Where a bevel pinion meets its wheel in a leg cycle's open gear frame, a finger could be drawn in. A guard is needed over that spot.

Datum: the pinion's axis at the upper face of the plate it rises from; z is up, y runs along the crank axis.

- Plate: 84 mm (x) by 70 mm (y), 12 mm thick, with two 4.2 mm through holes at x = ±35, y = 8, open from below.
- Pinion: 34.4 mm diameter, teeth from z = 4 to 20.
- Crank axis: z = 50. The wheel's teeth widen from 62 mm diameter at y = -9.5 to 91 mm at y = -14; the wheel continues toward -y.
- An encoder hub of 35 mm diameter starts at y = 16.5 on the crank axis, and its 51 mm ring at y = 24.5.
- The pinion turns at up to 180 rpm, the wheel at up to 60. Both carry grease.
- The guard goes on after the wheel and before the pinion, which comes up from below.
- Twenty a year.

The guard has to follow a conical wheel closely while leaving the pinion free. Printed PA12 gives that shape without tooling, and grease does not harm it.

It is a hood with 2 mm walls, 52 mm wide and 28 mm high, open underneath so that the pinion can rise into it. Inside, the pinion has nearly 7 mm at each side and 6 mm above. The far wall ends at y = 22, 2.5 mm short of the encoder ring, and the roof passes 4.5 mm under the encoder's hub.

On the wheel's side the hood is cut to the wheel's own form plus 3 mm. The wheel itself nearly closes that side. The widest gap left, under its rim, would pass a rod of about 9 mm but not a 12 mm fingertip.

A 3 mm foot, 82 x 12 mm, spreads the hold on the plate. Over the two holes stand bosses 9 mm in diameter and 11 mm high. Tapping screws 19 mm long, driven from below through the 12 mm plate, get 7 mm of nylon.

The model, in CadQuery:

```python
"""Mesh guard. A hood over the pinion that keeps fingers out of the mesh; it stands on z = 0."""

import math
import cadquery as cq

CHEEK = 124
TIE_T = 12
MAIN_BEARING_Y = 42
MODULE, WHEEL_TEETH, PINION_TEETH = 2, 45, 15
FACE_W = 15
SHIFT = 0.3
GUARD_W, GUARD_Y, GUARD_H, GUARD_WALL, GUARD_GAP = 52, (-21, 22), 28, 2, 3
GUARD_FOOT = (82, 12, 3)
GUARD_HOLES = [(-35, 8), (35, 8)]
GUARD_BOSS = (9, 11)
WHEEL_BACK = MAIN_BEARING_Y


def sin(degrees):
    return math.sin(math.radians(degrees))


def cos(degrees):
    return math.cos(math.radians(degrees))


def cone_point(teeth, mate, k, height):
    """The (diameter, z) of a point so many modules above the pitch cone, at the fraction k of its length."""
    cone = math.degrees(math.atan2(teeth, mate))
    return k * MODULE * (teeth + 2 * height * cos(cone)), k * MODULE * (height * sin(cone) - mate / 2)


TOE_END = 1 - FACE_W / (MODULE * math.hypot(WHEEL_TEETH, PINION_TEETH) / 2)

(near, far), foot_y = GUARD_Y, GUARD_HOLES[0][1]
toe, heel = (cone_point(WHEEL_TEETH, PINION_TEETH, k, 0.85 - SHIFT) for k in (TOE_END, 1))
wheel = (
    cq.Workplane("XY", origin=(0, 0, CHEEK / 2 - TIE_T))
    .polyline([
        (0, toe[1] + GUARD_GAP),
        (toe[0] / 2, toe[1] + GUARD_GAP),
        (heel[0] / 2 + GUARD_GAP, heel[1] + GUARD_GAP),
        (heel[0] / 2 + GUARD_GAP, -WHEEL_BACK),
        (0, -WHEEL_BACK),
    ])
    .close()
    .revolve(360, (0, 0), (0, 1))
)
foot = (
    cq.Workplane("XY")
    .box(*GUARD_FOOT, centered=(True, True, False))
    .edges("|Z")
    .fillet(3)
    .translate((0, foot_y, 0))
)
bosses = cq.Workplane("XY").pushPoints(GUARD_HOLES).circle(GUARD_BOSS[0] / 2).extrude(GUARD_BOSS[1])
# pilots for 3.5 tapping screws
pilots = cq.Workplane("XY").pushPoints(GUARD_HOLES).circle(2.8 / 2).extrude(GUARD_BOSS[1] - 2)
cavity = (
    cq.Workplane("XY")
    .box(GUARD_W - 2 * GUARD_WALL, far - near - GUARD_WALL, GUARD_H - GUARD_WALL, centered=(True, False, False))
    .edges("|Y and >Z")
    .fillet(GUARD_WALL)
    .translate((0, near, 0))
)

guard = (
    cq.Workplane("XY")
    .box(GUARD_W, far - near, GUARD_H, centered=(True, False, False))
    .edges("|Y and >Z")
    .fillet(2 * GUARD_WALL)
    .translate((0, near, 0))
    .union(foot)
    .union(bosses)
    .cut(pilots)
    .cut(cavity)
    .cut(wheel)
)

result = guard
```
